A sliding boat seat is locked by a bar on a 6 mm steel rod, which turns beside the seat's aluminium rail. Two of these blocks carry the rod; 20,000 are needed a year.

Taking the rod's axis as datum:
- The rail's flat top lies 6 mm below the axis. It spans from 3.5 to 18.5 mm inboard of it.
- An M6 bolt with a 12 mm washer holds the block down, 13 mm inboard.
- The rod turns through 15° by hand and must not bind.
- The lock bar fills the space between the blocks. Its end pushes on the block with up to 1,100 N along the rod.
- Along the rod, each block has at most 20 mm.
- Rain, spray and sun; nobody will oil it.

The rod turns only 15° and gets no oil, so a plastic bearing suits it. The 1,100 N end push calls for a stiff one: glass-filled nylon, PA6-GF30, moulded with its parting at the seat and a side core for the bore.

The bore is 6.2 mm at its tight end and opens slightly with draft, so the rod turns freely. A 12 mm wide barrel round it leaves 2.9 mm of wall at the tight end. The rail ends 3.5 mm short of the axis, so the barrel overhangs it, and a foot 4.5 mm thick reaches 22 mm inboard to take the bolt. The barrel stops about 1 mm short of the washer.

The push acts about 6 mm above the rail and tries to tip the block: 1,100 × 6 = 6,600 N mm. With 18 mm of length, the bolt sits 9 mm from the tipping edge and needs 6,600 / 9 = 730 N, which is little for an M6.

The model, in FreeCAD:

```python
"""Pivot block."""

from math import radians, tan
import FreeCAD as App
import Part
from FreeCAD import Vector

MOULD_DRAFT = 0.5  # mouldings
RAIL_H = 24
BOLT_X = 86.5
BOLT_HOLE = 6.6
ROD_D = 6
LOCK_X = 99.5
LOCK_Z = 30
BLOCK_L, BLOCK_R, BLOCK_T, BLOCK_REACH, BLOCK_BORE = 18, 6, 4.5, 22, ROD_D + 0.2


def lean(height, angle=MOULD_DRAFT):
    return height * tan(radians(angle))


def prism(points, direction):
    return Part.Face(Part.makePolygon(points + points[:1])).extrude(direction)


def block(x0, x1, y0, y1, z0, z1, radius=0.8, draft=MOULD_DRAFT):
    """A round-cornered block that has these sizes at z0 and narrows toward z1."""
    inset = lean(z1 - z0, draft)
    r = radius + inset
    along_x = prism([
        Vector(x0 + r, y0, z0), Vector(x0 + r, y1, z0),
        Vector(x0 + r, y1 - inset, z1), Vector(x0 + r, y0 + inset, z1),
    ], Vector(x1 - x0 - 2 * r, 0, 0))
    along_y = prism([
        Vector(x0, y0 + r, z0), Vector(x1, y0 + r, z0),
        Vector(x1 - inset, y0 + r, z1), Vector(x0 + inset, y0 + r, z1),
    ], Vector(0, y1 - y0 - 2 * r, 0))
    corners = []
    for x, y, angle in [
        (x1 - r, y1 - r, 0), (x0 + r, y1 - r, 90),
        (x0 + r, y0 + r, 180), (x1 - r, y0 + r, 270),
    ]:
        centre = Vector(x, y, z0)
        corner = Part.makeCone(r, radius, z1 - z0, centre, Vector(0, 0, 1), 90)
        corner.rotate(centre, Vector(0, 0, 1), angle)
        corners.append(corner)
    return along_x.multiFuse([along_y] + corners).removeSplitter()


def pivot_bore():
    return Part.makeCone(
        BLOCK_BORE / 2 + lean(BLOCK_L), BLOCK_BORE / 2, BLOCK_L,
        Vector(0, BLOCK_L / 2, 0), Vector(0, -1, 0),
    )


def cross_edges(shape, z):
    """The edges at height z that run the full length of the block along Y."""
    return [
        e for e in shape.Edges
        if abs(e.Length - BLOCK_L) < 1e-5 and all(abs(v.Z - z) < 1e-5 for v in e.Vertexes)
    ]


low = RAIL_H - LOCK_Z
pivot = prism([
    Vector(x, BLOCK_L / 2, z) for x, z in [
        (-BLOCK_REACH, low), (BLOCK_R + 0.1, low), (BLOCK_R, BLOCK_R), (0.1 - BLOCK_R, BLOCK_R),
        (-BLOCK_R, low + BLOCK_T), (0.1 - BLOCK_REACH, low + BLOCK_T),
    ]
], Vector(0, -BLOCK_L, 0))
pivot = pivot.makeFillet(0.8, cross_edges(pivot, low + BLOCK_T))
pivot = pivot.makeFillet(BLOCK_R - 0.2, cross_edges(pivot, BLOCK_R))
pivot = pivot.common(
    block(-BLOCK_REACH - 0.2, BLOCK_R + 0.3, -BLOCK_L / 2, BLOCK_L / 2, low, BLOCK_R + 1, 1)
)
pivot = pivot.cut(pivot_bore())
pivot = pivot.cut(
    Part.makeCylinder(BOLT_HOLE / 2, 2 * BLOCK_R, Vector(BOLT_X - LOCK_X, 0, -BLOCK_R))
)

result = pivot.removeSplitter()
Part.show(result)
```
